This shaft carries two pushed-on wheels of a toy car; the same shaft serves front and rear. Distances run from its middle.

- It turns in 3.3 mm holes in pine rails, from 14 to 19 mm out on each side, and is put in endwise through them.
- Wheels: blind plastic bores of 3.16 ± 0.034 mm, from 26 to 33 mm out.
- On the rear shaft a plastic gear grips from 22 to 26 mm out on one side, with the same bore.
- Loose spacers with a 4 mm bore fill the other gaps.
- Pupils push wheels and gear on without a press, and these must then carry 5.3 mN m.
- Worst load: 59 N up at each wheel, 30.5 mm out. Side knocks add 512 N mm at one wheel, at another time.
- Dry rooms, handled by children.
- 20,000 a year.

Bending comes first. From the rail's middle at 16.5 mm to the wheel at 30.5 the lever is 14 mm, and 59 N gives about 820 N mm. A 1/8 inch rod, 3.175 mm, sees 261 MPa, which drawn low-carbon steel should stand, and it has 0.125 mm of play in the rails.

A smooth rod can't hold these bores: at 3.194 mm the widest is loose on it. A thicker one would need a press in the tightest. So I roll ten sharp straight ridges on each end, 3.23 mm over their tips. They bite 0.07 mm at the nominal bore and 0.036 at the widest, and still pass through the 3.3 mm holes. They start 21 mm from the middle, which covers the gear's grip as well as the wheel's and stays clear of the rail.

The length is 66 mm, so the ends reach the bottoms of the bores. Wire is sheared and pointed at both ends in one blow, which gives the 0.4 mm lead-in, then knurled and zinc plated.

The part in FreeCAD (millimetres):

```python
"""Axle."""

import FreeCAD as App
import Part
from FreeCAD import Vector

AXLE_D, AXLE_L = 25.4 / 8, 66  # 1/8 inch rod
AXLE_CHAMFER, KNURL_D, KNURL_L, KNURL_RIDGES = 0.4, 3.23, 12, 10  # the ridges pass through the rails


def knurl_ridges(rod_d, crest_d):
    """The section of a straight knurl's sharp ridges."""
    r, h = rod_d / 2, (crest_d - rod_d) / 2
    corners = [Vector(r + h, 0, 0), Vector(r, h, 0), Vector(r - h, 0, 0), Vector(r, -h, 0)]
    ridge = Part.Face(Part.makePolygon(corners + corners[:1]))
    return [
        ridge.rotated(Vector(0, 0, 0), Vector(0, 0, 1), (180 + 360 * i) / KNURL_RIDGES)
        for i in range(KNURL_RIDGES)
    ]


ridges = knurl_ridges(AXLE_D, KNURL_D)
axle = Part.makeCylinder(AXLE_D / 2, AXLE_L, Vector(0, 0, -AXLE_L / 2))
axle = axle.makeChamfer(AXLE_CHAMFER, [e for e in axle.Edges if isinstance(e.Curve, Part.Circle)])
knurls = []
for end in (-1, 1):
    for ridge in ridges:
        section = ridge.translated(Vector(0, 0, end * (AXLE_L / 2 - KNURL_L)))
        knurls.append(section.extrude(Vector(0, 0, end * (KNURL_L - AXLE_CHAMFER))))

result = axle.fuse(knurls).removeSplitter()
Part.show(result)
```
